Two belt drives in each arm use the same 750 W servo motor. Design one mount that serves both and lets the belt be tensioned; 600 a year.

Datum is the motor's axis, with x along the belt. The motor face is 80 mm square with a 70 mm pilot 2.5 mm high, and has four holes for M6 on a 90 mm circle at 45°. The structure offers four M6 fixing points at x = -32 and +8, y = ±54. Both belt spans together pull up to 240 N, within 17° of x. Allow 3 mm of adjustment.

In the tighter place the mount sits inside a round wall of 116 mm radius, whose centre is at x = -68.5. A cable bundle 26 mm thick runs through that centre. Indoors, dry.

The motor needs a true pilot and threads, while the outline can be rough. So the plate is laser cut from 6 mm aluminium 6061, then the pilot is bored to 70.03 mm and four M6 are tapped. A laser edge would not centre the motor that closely. Six millimetres gives each thread one diameter of grip.

Four slots, 6.6 mm wide with 3 mm between end centres, run along x and give the belt its adjustment.

The round wall shapes the outline. A square corner at x = 40, y = 62 would lie 125 mm from the wall's centre, outside its 116 mm. The two corners on that side are therefore cut off from (40, 34) to (18, 62), which leaves about 3 mm at mid-adjustment. On the other side the plate ends at x = -44, 11 mm short of the cable bundle. Corners are rounded to 8 mm.

CAD program (FreeCAD, mm):

```python
"""Large motor plate."""

import math
import FreeCAD as App
import Part
from FreeCAD import Vector

FIT = 0.03
LEAD_IN = 0.5
CLEAR = {3: 3.4, 4: 4.5, 5: 5.5, 6: 6.6, 12: 13.5}


def ring(d, n, start=0, centre=(0, 0)):
    """n points on a circle."""
    return [polar(d / 2, start + 360 * k / n, centre) for k in range(n)]


def polar(r, angle, centre=(0, 0)):
    return (centre[0] + r * math.cos(math.radians(angle)), centre[1] + r * math.sin(math.radians(angle)))


# the motor
PILOT = 70
PCD = 90
SCREW = 6
SCREWS = 4

PLATE_80 = 6
PLATE_80_OUTLINE = [(-44, -62), (18, -62), (40, -34), (40, 34), (18, 62), (-44, 62)]
PLATE_80_SLOTS = [(x, y) for x in (-32, 8) for y in (-54, 54)]
PLATE_80_CORNER = 8
PLATE_80_SCREW = 6
SLOT = 3  # travel for tensioning a belt


def rounded_plate(points, r, thick):
    outline = [Vector(x, y, 0) for x, y in points]
    plate = Part.Face(Part.makePolygon(outline + outline[:1])).extrude(Vector(0, 0, thick))
    upright = [e for e in plate.Edges if e.BoundBox.ZLength > thick / 2]
    return plate.makeFillet(r, upright)


def slot(x, y, travel, d, thick):
    a, r = travel / 2, d / 2
    wire = Part.Wire([
        Part.LineSegment(Vector(-a, -r, 0), Vector(a, -r, 0)).toShape(),
        Part.Arc(Vector(a, -r, 0), Vector(a + r, 0, 0), Vector(a, r, 0)).toShape(),
        Part.LineSegment(Vector(a, r, 0), Vector(-a, r, 0)).toShape(),
        Part.Arc(Vector(-a, r, 0), Vector(-a - r, 0, 0), Vector(-a, -r, 0)).toShape(),
    ])
    return Part.Face(wire).extrude(Vector(0, 0, thick + 2)).translated(Vector(x, y, -1))


def bore(d, thick):
    """What the pilot's seat takes away; a seat has a lead-in."""
    r = d / 2
    mouth = Part.makeCone(r + LEAD_IN, r, LEAD_IN)
    return mouth.fuse(Part.makeCylinder(r, thick + 1 - LEAD_IN, Vector(0, 0, LEAD_IN)))


# z = 0 is the motor's face; the slots run along x.
piece = rounded_plate(PLATE_80_OUTLINE, PLATE_80_CORNER, PLATE_80)
for x, y in PLATE_80_SLOTS:
    piece = piece.cut(slot(x, y, SLOT, CLEAR[PLATE_80_SCREW], PLATE_80))
piece = piece.cut(bore(PILOT + FIT, PLATE_80))
for x, y in ring(PCD, SCREWS, 45):
    piece = piece.cut(Part.makeCylinder(SCREW / 2, PLATE_80 + 2, Vector(x, y, -1)))

result = piece
Part.show(result)
```
